This is the front end of a stepper motor, 3,000 a year. Datum: its mounting face and the shaft's axis.

*Machine side:* a NEMA 23 seat with a 38.1 mm pilot bore and M4 on a 47.14 mm square, screwed from the motor's side.

*Motor side:* the stator, 56.6 mm square with hollow corners, starts at 10.5 mm. It has a recess 50 mm across and 1.2 deep. Winding ends reach forward to 7.7 mm, between 38 and 46 mm across. A 608 bearing (22 x 7) starts at 0.5 mm. Four M3 tie screws at (±24, ±13.5) clamp the motor from this end, and their heads must not stand out.

The rotor's air gap is only 0.075 mm, so the bearing must run true to the stator within 0.02 mm. Loads are 1 N m of torque and 30 N of bearing preload.

Loads are light; shape and truth matter. Die-cast A380 gives flange, bearing boss and winding room in one shot, and only the fitting faces are milled.

- The flange is 56.6 square and 4.5 thick. Behind it the corners are hollow, which leaves room for the M4 heads.
- A spigot of 49.99 x 1 centres the shield in the stator's recess. The 22 mm bearing seat is cut true to it, which protects the air gap.
- The seat is 6.5 deep in a 28 mm boss, with 3 mm of wall. A 17 mm hole leaves a shoulder 2.5 wide for the outer ring.
- The 47 mm room round the boss goes down to a 3 mm floor and clears the windings.
- The pilot is 38.06 x 1.6.
- Tie screw heads sink 4.2 deep.

The body tapers by 1° behind the flange, where the die parts.

The part in FreeCAD (millimetres):

```python
"""Front shield."""

import math
import FreeCAD as App
import Part
from FreeCAD import Vector


def four(y, v):
    return [(a * y, b * v) for a, b in ((1, 1), (-1, 1), (-1, -1), (1, -1))]


MOTOR_SCREWS = four(47.14 / 2, 47.14 / 2)
MOTOR_W, MOTOR_ARM, HOLLOW_R, ARM_R = 56.6, 18.5, 5, 1
FLANGE_T = 4.5
FLANGE_R = 3
FRONT_L = 10.5
PILOT_D, PILOT_L = 38.06, 1.6  # NEMA 23
CAST_DRAFT, CORE_DRAFT = math.tan(math.radians(1)), math.tan(math.radians(2))
ROOM_D, SPIGOT_D, SPIGOT_L, BOSS_D = 47, 49.99, 1, 28  # the spigots centre the rotor in the stator's bore
BALL_D = 22
BALL_W = 7
FRONT_FLOOR, FRONT_SEAT, FRONT_HOLE_D = 3, 0.5, 17
TIES = four(24, 13.5)
X_AXIS = Vector(1, 0, 0)


def turned(points):
    """A round piece about the X axis, from half its section: (x, radius)."""
    outline = [Vector(x, r, 0) for x, r in points]
    face = Part.Face(Part.makePolygon(outline + outline[:1]))
    return face.revolve(Vector(0, 0, 0), X_AXIS, 360)


def rounded_wire(x, corners):
    """A closed outline at x with square corners (y, z, radius), each rounded by its radius."""
    points = [Vector(x, y, z) for y, z, r in corners]
    arcs = []
    for i, p in enumerate(points):
        r = corners[i][2]
        before = (points[i - 1] - p).normalize()
        after = (points[(i + 1) % len(points)] - p).normalize()
        middle = p + (before + after) * (r * (1 - math.sqrt(0.5)))
        arcs.append((p + before * r, middle, p + after * r))
    edges = []
    for i, (start, middle, end) in enumerate(arcs):
        edges.append(Part.Arc(start, middle, end).toShape())
        edges.append(Part.LineSegment(end, arcs[(i + 1) % len(arcs)][0]).toShape())
    return Part.Wire(edges)


def motor_section(x, inset=0):
    """The frame's square with a hollow round each corner screw, drawn in by inset."""
    side, arm = MOTOR_W / 2 - inset, MOTOR_ARM - inset
    hollow = HOLLOW_R + inset
    return rounded_wire(x, [
        (side, -arm, ARM_R), (side, arm, ARM_R), (arm, arm, hollow),
        (arm, side, ARM_R), (-arm, side, ARM_R), (-arm, arm, hollow),
        (-side, arm, ARM_R), (-side, -arm, ARM_R), (-arm, -arm, hollow),
        (-arm, -side, ARM_R), (arm, -side, ARM_R), (arm, -arm, hollow),
    ])


def flange_section(x, inset=0):
    side = MOTOR_W / 2 - inset
    return rounded_wire(x, [(y, z, FLANGE_R - inset) for y, z in four(side, side)])


def front_shield_body():
    """The front shield without its holes."""
    boss_top, end = FRONT_SEAT + BALL_W - 0.5, FRONT_L + SPIGOT_L
    flange = Part.makeLoft([flange_section(0, FLANGE_T * CAST_DRAFT), flange_section(FLANGE_T)], True, True)
    frame = Part.makeLoft([motor_section(FLANGE_T), motor_section(FRONT_L, (FRONT_L - FLANGE_T) * CAST_DRAFT)], True, True)
    pilot = turned([(-PILOT_L, 0), (-PILOT_L, PILOT_D / 2 - 0.3), (-PILOT_L + 0.3, PILOT_D / 2), (0, PILOT_D / 2), (0, 0)])
    spigot = turned([(FRONT_L, 0), (FRONT_L, SPIGOT_D / 2), (end, SPIGOT_D / 2), (end, 0)])
    room = turned([(end, 0), (end, ROOM_D / 2 + (end - FRONT_FLOOR) * CORE_DRAFT), (FRONT_FLOOR + 1, ROOM_D / 2),
                   (FRONT_FLOOR, ROOM_D / 2 - 1), (FRONT_FLOOR, BOSS_D / 2 + 1),
                   (FRONT_FLOOR + 1, BOSS_D / 2), (boss_top, BOSS_D / 2 - 0.15),
                   (boss_top, BALL_D / 2 + 0.3), (boss_top - 0.3, BALL_D / 2),
                   (FRONT_SEAT, BALL_D / 2), (FRONT_SEAT, FRONT_HOLE_D / 2),
                   (-PILOT_L, FRONT_HOLE_D / 2 - 0.15), (-PILOT_L, 0)])
    body = flange.fuse(frame).fuse(pilot).fuse(spigot).removeSplitter()
    return body.cut(room)


flange_holes = [Part.makeCylinder(4.5 / 2, FLANGE_T, Vector(0, y, z), X_AXIS) for y, z in MOTOR_SCREWS]
tie_holes = [turned([(0, 0), (0, 6 / 2), (4.2, 6 / 2), (4.2, 3.4 / 2), (FRONT_L, 3.4 / 2), (FRONT_L, 0)])
             .translated(Vector(0, y, z)) for y, z in TIES]

shield = front_shield_body().cut(flange_holes + tie_holes)

result = shield.removeSplitter()
Part.show(result)
```
